- Takes the play out of a turntable's two main bearings, and then stays locked for years.
- Datum: table axis and the lower face of the lower bearing, with depths measured downward.
- Spindle: M40 x 1 thread from 1.6 to 6.2 mm deep, where the spindle ends.
- Lower bearing: its inner ring, Ø40 to Ø44, slides on the spindle and must be pushed up. Its outer ring starts just outside Ø44 and stands still.
- A fixed ring of bore Ø49, 3 mm thick, is fitted afterwards round this piece against the bearing.
- The mounting surface is 7.7 mm deep and must not be touched.
- Load: the bearing preload only, set by feel with a key from below. The table's weight goes the other way.
- It turns with the table at up to 25°/s.
- Number needed: 150 a year.

This is a fine-threaded ring nut that may touch nothing but the inner ring. I turn it from C45 tube, the steel usual for such nuts, and oil it against rust.

A nose of Ø44, 1 mm high, bears on the inner ring. The body behind it is Ø47.5, so it stands 1 mm off the outer ring and 0.75 mm inside the fixed ring. The height of 6.2 mm ends level with the spindle and leaves 1.5 mm to the mounting surface.

With a pitch of 1 mm, a tenth of a turn moves the inner ring by 0.1 mm, so the point where play ends and drag rises is easy to find. Two notches across the lower face, 4 mm wide and 1.5 mm deep, take the key. A radial M3 set screw then locks the ring on the spindle's thread. It sits at mid-height of the body, where the wall is 3.75 mm thick, and is tightened before the fixed ring goes on.

The part in CadQuery (millimetres):

```python
"""Preload ring. Only the outer rings have a spacer, so it draws the inner rings together, back to back. It is turned until the table's play is gone and its drag rises, then locked.
Here z runs upward from the ring's own lower face, so the bearing's lower face lies at z = 6.2. Only SPINDLE_Z and BEARING_Z are heights above the mounting surface, which lies 1.5 below the ring."""

import cadquery as cq

PROUD = 0.3  # a pair's outer rings stand out of their bore by more than two widths may fall short (0.24), so that the retainer clamps them
B6808 = (40, 44, 52, 7)
ROTARY_FOOT = (111, 97, 8)
SPINDLE_Z = 1.5
PRELOAD_D, PRELOAD_NOSE, NOTCH = 47.5, 1, (4, 1.5)
FOOT_H = ROTARY_FOOT[2]
BEARING_Z = FOOT_H - PROUD

JOURNAL = B6808[0]
PRELOAD_H = BEARING_Z - SPINDLE_Z

ring = (
    cq.Workplane("XY")
    .circle(PRELOAD_D / 2)
    .extrude(PRELOAD_H - PRELOAD_NOSE)
    .faces(">Z")
    .workplane()
    .circle(B6808[1] / 2)
    .extrude(PRELOAD_NOSE)
    .faces(">Z")
    .workplane()
    .hole(JOURNAL)
)

notch = cq.Workplane("XY").box(2 * PRELOAD_D, NOTCH[0], NOTCH[1], centered=(True, True, False))
ring = ring.cut(notch)  # for a key

locking_screw = (
    cq.Workplane("XZ", origin=(0, PRELOAD_D / 2, (PRELOAD_H - PRELOAD_NOSE) / 2))
    .circle(3 / 2)
    .extrude((PRELOAD_D - JOURNAL) / 2 + 0.8)
)
ring = ring.cut(locking_screw)

result = ring
```
